Twelve battery cells stand in a row inside a tubular hull, and this part closes the front of the row. From the hull's axis, with z up, the cells fill y ±74 from z −76 to z 15, and their live terminals, 13 mm across, stand at y ±56 up to z 20. The front two stand 8 mm behind the part, and a bus bar on one of them, from z 20 to 22, reaches to 5.5 mm behind it. Six round bars, 10 mm in diameter, run along the row and end flush with it, with M5 threads at y ±26, z −83; y ±81.4, z −30.5; and y ±26, z 24. The part enters a bore of 98 mm radius, in which two brackets stand outside y ±77 and above z 27. Between the part and the first cell lies a foam pad, 146 by 89 mm, squeezed from 2 mm to 1.3, and to about 0.6 once the cells have swollen by 3%. If the vehicle is set down hard on its nose, the cells push with 200 N. It stays dry; the need is 12 a year.

A flat plate does this job: 6 mm of aluminium 6061-T6, its outline cut by laser and its holes drilled and countersunk afterwards.

Most of it is a disc of 96 mm radius, which enters the bore with 2 mm to spare. Across the top it is cut off at z 18. That is 2 mm below the tops of the terminals and 9 mm below the brackets. The terminals stay 8 mm behind the plate and the nearest bus bar 5.5 mm, so it touches nothing live. Only a tab 76 mm wide rises to z 34, to reach the two upper bars. Its sides keep 11 mm away from the terminals.

Six holes of 5.5 mm meet the bars. Their countersinks are 2.9 mm deep, so the plate keeps about 3 mm of straight hole under each head, and nothing stands out in front.

Strength is ample for the hard landing. With 200 N in the middle of the 163 mm between the side bars, a strip 90 mm high sees about 15 MPa. The foam pad pushes all the time as well: each 0.1 MPa of its pressure is 1300 N over its face, and adds about 54 MPa in the same strip. The alloy yields at about 240 MPa, so the foam may press with 0.4 MPa at most, even at 0.6 mm, when the cells have swollen. Its data sheet must show that before it is bought.

The part in build123d (millimetres):

```python
"""Battery front plate, drawn flat about the hull's axis: x lies across the hull, y is the hull's z (up), and z runs forward from the end of the row of cells."""

from typing import NamedTuple
from build123d import *

DOWN = (Align.CENTER, Align.CENTER, Align.MAX)
SIDES = (-1, 1)
CLEAR = {2.5: 2.9, 3: 3.4, 4: 4.5, 5: 5.5, 6: 6.6, 8: 9}
SUNK = 2.24  # head of an ISO 10642 screw, in thread diameters


def lifted(places, height):
    return [place * Pos(0, 0, height) for place in places]


class Holes(NamedTuple):
    """A line of a hole table. Each place is a mouth that looks out of the piece; `above` is the stock over it."""
    kind: str
    places: list
    d: float
    depth: float = 0
    above: float = 0
    through: bool = True
    pitch: float = 0
    sink: float = 0

    @property
    def core(self):
        """Tap drill, and how deep it goes."""
        return round(self.d - self.pitch, 2), self.depth + (0 if self.through else 1.6 * self.pitch)


def drilled(places, d, depth, above=0, sink=0, through=True):
    return Holes("drill", places, d, depth, above, through, sink=sink)


def cut_holes(table):
    for hole in table:
        with Locations(*lifted(hole.places, hole.above)):
            Cylinder(hole.d / 2, hole.above + hole.depth, align=DOWN, mode=Mode.SUBTRACT)
        with Locations(*hole.places):
            if hole.kind == "tap" and not hole.through:
                Cylinder(hole.core[0] / 2, hole.core[1], align=DOWN, mode=Mode.SUBTRACT)
            if hole.sink:
                Cone(hole.d / 2, hole.sink / 2, (hole.sink - hole.d) / 2, align=DOWN, mode=Mode.SUBTRACT)


R = 115
RING = 98  # radius of the bore that the plate enters
CELL = (26.5, 148, 91)
CELL_FLOOR = -76
CELL_TOP = CELL_FLOOR + CELL[2]
STRIP_GAP = 2
END_PLATE_T = 6
FRONT_PLATE_R, FRONT_PLATE_TOP, FRONT_PLATE_TAB = RING - 2, CELL_TOP + 3, (76, 34)  # radius, height of the cut, and the tab's width and top
TRAY_T = 2
TRAY_W = CELL[1] + 0.8 + 2 * TRAY_T
COVER_UNDER = CELL_TOP + STRIP_GAP
TIE_BAR_D, TIE_BAR_Y = 10, 26
TIE_BAR_TOP = COVER_UNDER + TRAY_T + TIE_BAR_D
TIE_BARS = [(s * y, z) for y, z in ((TIE_BAR_Y, CELL_FLOOR - TRAY_T - TIE_BAR_D / 2), (TRAY_W / 2 + TIE_BAR_D / 2, CELL_FLOOR + CELL[2] / 2),
                                    (TIE_BAR_Y, TIE_BAR_TOP - TIE_BAR_D / 2)) for s in SIDES]
TIE_HOLES = drilled([Pos(y, z, END_PLATE_T) for y, z in TIE_BARS], CLEAR[5], END_PLATE_T, sink=SUNK * 5)


def windows(table, plane=Plane.XY):
    with BuildSketch(plane) as sketch:
        for x, y, length, height, corner in table:
            with Locations((x, y)):
                RectangleRounded(length, height, corner)
    return sketch.sketch


def front_plate_outline():
    width, top = FRONT_PLATE_TAB
    with BuildSketch() as plate:
        Circle(FRONT_PLATE_R)
        with Locations((0, FRONT_PLATE_TOP)):
            Rectangle(2 * R, R, align=(Align.CENTER, Align.MIN), mode=Mode.SUBTRACT)
        add(windows([(0, 0, width, 2 * top, 10)]))
    return plate.sketch


with BuildPart() as plate:
    extrude(front_plate_outline(), END_PLATE_T)
    cut_holes([TIE_HOLES])

result = plate.part
```
